- The hidden spine of a human-shaped serving robot: it carries the shoulders, and through them two arms with a loaded rack.
- Below it is a steel foot plate, 110 mm square, top face 436 mm above the floor. Above it is a steel shoulder bar, 80 mm long and 35 mm square, underside at 1,160 mm.
- Moment from the loaded rack, 332 mm ahead: 46 N m forward, or 84 N m when a guest presses on the rack's edge. The dishes should sink no more than a few millimetres.
- It passes a waist opening of 100 mm, 4 mm behind its centre, together with cables.
- A small circuit board stands behind it on two M3 standoffs, on the centre line at 1,047 and 1,109 mm.
- 150 a year, indoors.

Stiffness rules here, since the rack's movement multiplies any lean of the mast. A square box tube is stiff for its weight and gives flat faces for welding and for the circuit board. It is S235, 30 x 30 x 2 mm, sawn to 724 mm and welded to foot and bar.

With 46 N m the top moves 46,000 x 724² / (2 x 210,000 x 27,200) = about 2 mm, the tube's rounded corners allowed for. It leans there by 0.0058 rad, which lets the dishes sink by about 2 mm as well. A 20 mm tube of the same wall would move nearly four times as far. The stress is low: 84,000 / 1,810 = 46 MPa with the guest's hand on the rack.

Its corners reach less than 25 mm from the waist's centre, so the cables have ample room in the 100 mm opening. Two M3 threads in the rear wall, 611 and 673 mm above the lower end, take the standoffs. The tube is powder coated.

CAD program (CadQuery, mm):

```python
"""Mast. z = 0 is its lower end, 436 mm above the floor; y points to the back."""

import cadquery as cq

SHOULDER_Z = 1175
TOP_Z = 424
TOP_T = 6
MAST_W = 30
MAST_WALL = 2
FOOT_T = 6
BOARD_EDGE = 5
LOOM_SIZE, LOOM_AT = (44, 72), (-6, 1078)  # the circuit board's width and height, and its middle: x and height above the floor
TOP_TOP = TOP_Z + TOP_T
MAST_L = SHOULDER_Z - MAST_W / 2 - TOP_TOP - FOOT_T


def loom_bolts():
    return [(LOOM_AT[0], s * (LOOM_SIZE[1] / 2 - BOARD_EDGE)) for s in (1, -1)]


def mast_taps():
    return [(0, LOOM_AT[1] + z - TOP_TOP - FOOT_T) for _, z in loom_bolts()]


def rounded_bar(width, radius):
    return cq.Workplane("XY").rect(width, width).extrude(MAST_L).edges("|Z").fillet(radius)


taps = (
    cq.Workplane("XZ", origin=(0, MAST_W / 2, 0))
    .pushPoints(mast_taps())
    .circle(1.5)  # M3
    .extrude(1.5 * MAST_WALL, both=True)
)

mast = (
    rounded_bar(MAST_W, 2 * MAST_WALL)
    .cut(rounded_bar(MAST_W - 2 * MAST_WALL, MAST_WALL))
    .cut(taps)
)

result = mast
```
